An arm over a cooking pot is raised by a hollow-shaft worm reducer. Its shaft joins the reducer to two levers that carry the arm. Measured from the reducer's middle, the same on both sides:

- Reducer bore: 20 mm, out to 39 mm, with a keyway for a 6 × 6 × 40 key in the middle. The reducer's own bearings carry the shaft.
- A loose spacer ring from 39 to 48.5 mm.
- A lever from 48.5 to 58.5 mm, bore 20 mm, keyway for a 6 × 6 × 9 key in line with the middle one.
- Washers of 32 mm with M6 × 16 screws hold the levers on, and must press on the levers, not on the shaft.
- Torque 65 N·m rated, 90 N·m peak, shared by the two levers.
- Steam and rinse water; 400 a year.

Both the reducer and the levers slide on from the ends, so the shaft is plain: 19.98 mm along its whole length, with no shoulder. It is turned from duplex stainless 1.4462 bar, which stands the steam as 304 does but is slower to cut; the short keys, below, call for its strength.

It is 116 mm long and ends 0.5 mm inside each lever's outer face. The end washers therefore clamp levers, rings and reducer sleeve as one stack. Each end is drilled 20 mm deep and tapped M6 for 15 mm.

Three keyways, 6 mm wide and 3.5 mm deep, lie in one line, so they are milled in one setting. The middle one is closed at both ends and keeps its key in place; the outer two run out at the ends for the levers' keys. At 90 N·m the middle key bears with 9,000 N on the 2.5 × 40 mm that stand out of the shaft, 90 MPa. The short ones see 4,500 N on 2.5 × 9 mm, 200 MPa, and are the weak point of the joint. That is about where 304 yields, so in 304 the joint would have no margin at peak torque, and the levers would work loose on their keys. The shaft's 1.4462 yields at 450 MPa and gives a margin of 2.2. The levers and the short keys bear the same 200 MPa, so their designers are asked to make them of 1.4462 too, at unchanged sizes; the joint has its margin only when all three are of it.

The model, in build123d:

```python
"""Lift shaft."""

import math
from functools import cache
from build123d import *

SKIN = 1.5
ARM_HALF = 50
BEAM_HALF = ARM_HALF - SKIN
LIFT_D = 20
LEVER_T = 10
END_THREAD = (6, 20, 15)
CUT = Mode.SUBTRACT


def sin(a):
    return math.sin(math.radians(a))


def tan(a):
    return math.tan(math.radians(a))


def rect(u0, u1, v0, v1, r=0):
    return [(u0, v0, r), (u1, v0, r), (u1, v1, r), (u0, v1, r)]


def centred(w, h, r=0, u=0, v=0):
    return rect(u - w / 2, u + w / 2, v - h / 2, v + h / 2, r)


def spot(on, u, v, level):
    """A point of a sketch. on: a plane, or the axis that the sketch is square to: "X" (y, z), "Y" (x, z), "Z" (x, y)."""
    if isinstance(on, Plane):
        return on.from_local_coords((u, v, level))
    return Vector({"X": (level, u, v), "Y": (u, level, v), "Z": (u, v, level)}[on])


def outline(on, points, level=0):
    """A closed sketch through corners (u, v); a third number rounds that corner."""
    corners = [spot(on, p[0], p[1], level) for p in points]
    runs = []
    for k, c in enumerate(corners):
        r = points[k][2] if len(points[k]) > 2 else 0
        back, ahead = (corners[k - 1] - c).normalized(), (corners[(k + 1) % len(corners)] - c).normalized()
        half = back.get_angle(ahead) / 2
        runs.append((c + back * (r / tan(half)), c + (back + ahead).normalized() * (r / sin(half) - r), c + ahead * (r / tan(half))) if r else (c, None, c))
    edges = []
    for k, (start, middle, end) in enumerate(runs):
        if middle is not None:
            edges.append(Edge.make_three_point_arc(start, middle, end))
        if (runs[(k + 1) % len(runs)][0] - end).length > 1e-6:
            edges.append(Edge.make_line(end, runs[(k + 1) % len(runs)][0]))
    return Face(Wire(edges))


def along(on):
    return spot(on, 0, 0, 1) - spot(on, 0, 0, 0)


def slots(on, w, h, points, a, b):
    """Round-ended slots, w by h."""
    extrude([outline(on, centred(w, h, min(w, h) / 2, u, v), min(a, b)) for u, v in points], abs(b - a), dir=along(on), mode=CUT)


def turned(profile, mode=Mode.ADD, at=Plane.XY, angle=360):
    """Revolves a profile (radius, height) about the normal of a plane."""
    revolve(outline(Plane(at.origin, at.x_dir, -at.y_dir), profile), Axis(at.origin, at.z_dir), angle, mode=mode)


def blind(mouth, inward, d, depth, core=None, thread=0):
    """A blind drilled hole with its 118 degree point; with a core, it is tapped so deep."""
    r = (core or d) / 2
    tapped = [(d / 2, 0), (d / 2, thread), (r, thread)] if core else [(r, 0)]
    turned([(0, 0), *tapped, (r, depth), (0, depth + r / tan(59))], CUT, Plane(mouth, z_dir=inward))


def shaft_keyway(d, width, deep, z0, z1):
    """An end-milled DIN 6885 keyway on +x."""
    slots("X", width, z1 - z0, [(0, (z0 + z1) / 2)], d / 2 - deep, d / 2)


def end_thread(level, way):
    """The tapped hole in a shaft's end."""
    d, drilled, deep = END_THREAD
    blind((0, 0, level), (0, 0, way), d, drilled, d - 1, deep)


LIFT_END = BEAM_HALF + LEVER_T
LIFT_SHAFT = [(0, 0.5 - LIFT_END), (9.5, 0.5 - LIFT_END), (LIFT_D / 2 - 0.01, 1 - LIFT_END), (LIFT_D / 2 - 0.01, LIFT_END - 1), (9.5, LIFT_END - 0.5), (0, LIFT_END - 0.5)]
LIFT_KEYWAYS = [(LIFT_D, 6, 3.5, -23, 23), (LIFT_D, 6, 3.5, BEAM_HALF - 3, LIFT_END + 5), (LIFT_D, 6, 3.5, -LIFT_END - 5, 3 - BEAM_HALF)]


@cache
def make_lift_shaft():  # duplex stainless 1.4462: the short keys press on it with 200 MPa, where 304 would yield
    with BuildPart() as p:
        turned(LIFT_SHAFT)
        for keyway in LIFT_KEYWAYS:
            shaft_keyway(*keyway)
        for way in (-1, 1):
            end_thread(way * (LIFT_END - 0.5), -way)
    return p.part


result = make_lift_shaft()
```
